A stack of lens cells in a microscope objective is clamped from behind by one threaded piece, tightened once with a pin spanner at 0.5 N m to give about 160 N. The barrel's rear end is the datum: its M22 x 0.5 internal thread runs 6.8 mm deep, and the stack ends at 6.0 mm in a brass tube with a bearing face 15.0 to 17.5 mm across. Nothing may project from the rear end. The piece must also mask stray light around the beam, which leaves a 10 mm opening at 11 mm depth, parallel on the axis and leaning up to 3.2 degrees for the edge of the field. It is visible from behind, works at 0 to 40 °C and is needed 10,000 times a year.

Clamp and light stop share one turned ring of aluminium 6061-T6, anodised black so that it reflects little. It is only 4 mm long, so its different expansion from the brass around it hardly changes the clamp.

It sits 2 mm inside the rear end. With 0.4 mm chamfers at both ends, 3.2 mm of thread is engaged, and 0.8 mm of barrel thread is left ahead, so it always bears on the stack.

The stop is 10.8 mm across with a 0.3 mm land, then flares to 15 mm toward the lenses. It clears the axial beam by 0.4 mm all round. Bundles from the field's edge reach about 11 mm across there and lose a sliver of 0.1 mm, the price of a tighter mask.

Two opposite notches, 1 mm wide and 1 mm deep, take the spanner. They are milled open to the edge, and at about 10 mm radius each carries 25 N.

The part in FreeCAD (millimetres):

```python
"""Retainer. Its rear face is at z = 0, 2 mm inside the barrel's rear end; z rises toward the lenses."""

import FreeCAD as App
import Part
from FreeCAD import Vector

FINE_D = 22
LEAD_IN = 0.4
SPACER_BORE = 15
STOP_D = 10.8
RETAINER_L, NOTCH_DEPTH = 4, 1
STOP_LAND = 0.3  # a thin edge, against glare
NOTCH_W = 1
NOTCH_R = 10
STOP_CONE = (SPACER_BORE - STOP_D) / 2

retainer = Part.makeCylinder(FINE_D / 2, RETAINER_L)
rims = [e for e in retainer.Edges if isinstance(e.Curve, Part.Circle)]
retainer = retainer.makeChamfer(LEAD_IN, rims)

# The stop: a short land that opens toward the lenses
bore_z = STOP_LAND + STOP_CONE
land = Part.makeCylinder(STOP_D / 2, STOP_LAND)
cone = Part.makeCone(STOP_D / 2, SPACER_BORE / 2, STOP_CONE, Vector(0, 0, STOP_LAND))
bore = Part.makeCylinder(SPACER_BORE / 2, RETAINER_L - bore_z, Vector(0, 0, bore_z))
retainer = retainer.cut([land, cone, bore])

# Two notches with round inner ends, open at the rim
w = NOTCH_W / 2
notch_end = FINE_D - NOTCH_R
a, b = Vector(notch_end, w, 0), Vector(NOTCH_R, w, 0)
c, d = Vector(NOTCH_R, -w, 0), Vector(notch_end, -w, 0)
outline = Part.Wire([
    Part.LineSegment(a, b).toShape(),
    Part.Arc(b, Vector(NOTCH_R - w, 0, 0), c).toShape(),
    Part.LineSegment(c, d).toShape(),
    Part.LineSegment(d, a).toShape(),
])
notch = Part.Face(outline).extrude(Vector(0, 0, NOTCH_DEPTH))
retainer = retainer.cut([notch, notch.rotated(Vector(0, 0, 0), Vector(0, 0, 1), 180)])

result = retainer
Part.show(result)
```
